An 18 mm sleeve with two air tubes and a cable runs along the outside of a robot arm to its gripper. Something must hold its start, so that a 30 N tug never reaches the connections. They sit in a row on the elbow's flat front face, 104 mm above the axis about which the forearm rolls: a cable gland 15 mm across its flats and 17.2 mm across its corners in the middle, and an air union with an M9 thread 19 mm to each side. The sleeve should be held about 50 mm ahead of that face, where tubes and cable have come together. From 36 mm ahead of the face, the rolling forearm sweeps a radius of 101 mm. The sleeve flexes all day and must not chafe. We need 50 a year.

The air unions already clamp something to that face, so I let them clamp the bracket too, through two 9.5 mm holes. No extra threads are needed in the elbow. The gland has to seal on the elbow itself, through a hole of its own. As drawn that hole is 17 mm, and the gland's 17.2 mm corners don't enter it: it must be 18 mm.

It is 2 mm DC01, laser cut with one bend: a plate 54 mm wide against the face, and a brow 20 mm above the outlets that reaches forward. The sleeve hangs under the brow, so it lies above the forearm's sweep, with about 2 mm left under the tie.

At 51 mm ahead the brow narrows to an 18 mm waist between small ears, and a cable tie there can't slip off. A 30 N tug bends the plate just above the unions with 1.5 N m, or about 56 MPa, and 58 MPa with the 18 mm hole. The part is tumbled before painting, so that no edge cuts the sleeve.

The model, in CadQuery:

```python
"""Sleeve bracket. The brow over the outlets, clamped by the two air unions; the sleeve hangs under its tongue, above the forearm's sweep.
The origin lies on the axis about which the forearm rolls, 92 behind the elbow's front face; -y is ahead and z is up."""

import cadquery as cq

UNION_HOLE = 9.5
ELBOW_FRONT = 92
OUTLET_Z, OUTLET_X = 104, 19
SLEEVE_D = 18
BROW_T, BROW_HALF, BROW_TOP, BROW_TIE = 2, 27, 20, 51  # from the outlets


def tongue(tie, width, way):
    """The corners along one edge of a bracket's tongue, with a waist for the cable tie at x = tie; it ends toward way."""
    return [(tie - 3 * way, width / 2 + 2), (tie - 3 * way, width / 2), (tie + 3 * way, width / 2), (tie + 3 * way, width / 2 + 2), (tie + 7 * way, width / 2 + 2)]


OUTLETS = (0, -ELBOW_FRONT, OUTLET_Z)
BROW = cq.Plane(origin=(0, -ELBOW_FRONT, OUTLET_Z + BROW_TOP), xDir=(0, -1, 0), normal=(0, 0, -1))  # x ahead, z down

t, edge = BROW_T, [(3 * BROW_T, BROW_HALF), (5 * BROW_T, BROW_HALF), *tongue(BROW_TIE, SLEEVE_D, 1)]

bent = (
    cq.Workplane("YZ", origin=OUTLETS)
    .moveTo(0, -12)
    .lineTo(0, BROW_TOP - 2 * t)
    .tangentArcPoint((-2 * t, BROW_TOP), relative=False)
    .lineTo(-4 * t, BROW_TOP)
    .lineTo(-4 * t, BROW_TOP - t)
    .lineTo(-2 * t, BROW_TOP - t)
    .tangentArcPoint((-t, BROW_TOP - 2 * t), relative=False)
    .lineTo(-t, -12)
    .close()
    .extrude(BROW_HALF, both=True)
)
brow = (
    cq.Workplane(BROW)
    .polyline(edge + [(x, -y) for x, y in edge[::-1]])
    .close()
    .extrude(t)
    .edges("|Z")
    .edges("<Y")
    .fillet(1.5)
)
holes = (
    cq.Workplane("XZ", origin=OUTLETS)
    .circle(17 / 2)  # must be 18, to clear the gland's corners
    .extrude(t)
    .pushPoints([(-OUTLET_X, 0), (OUTLET_X, 0)])
    .circle(UNION_HOLE / 2)
    .extrude(t)
)

result = bent.union(brow).cut(holes)
```
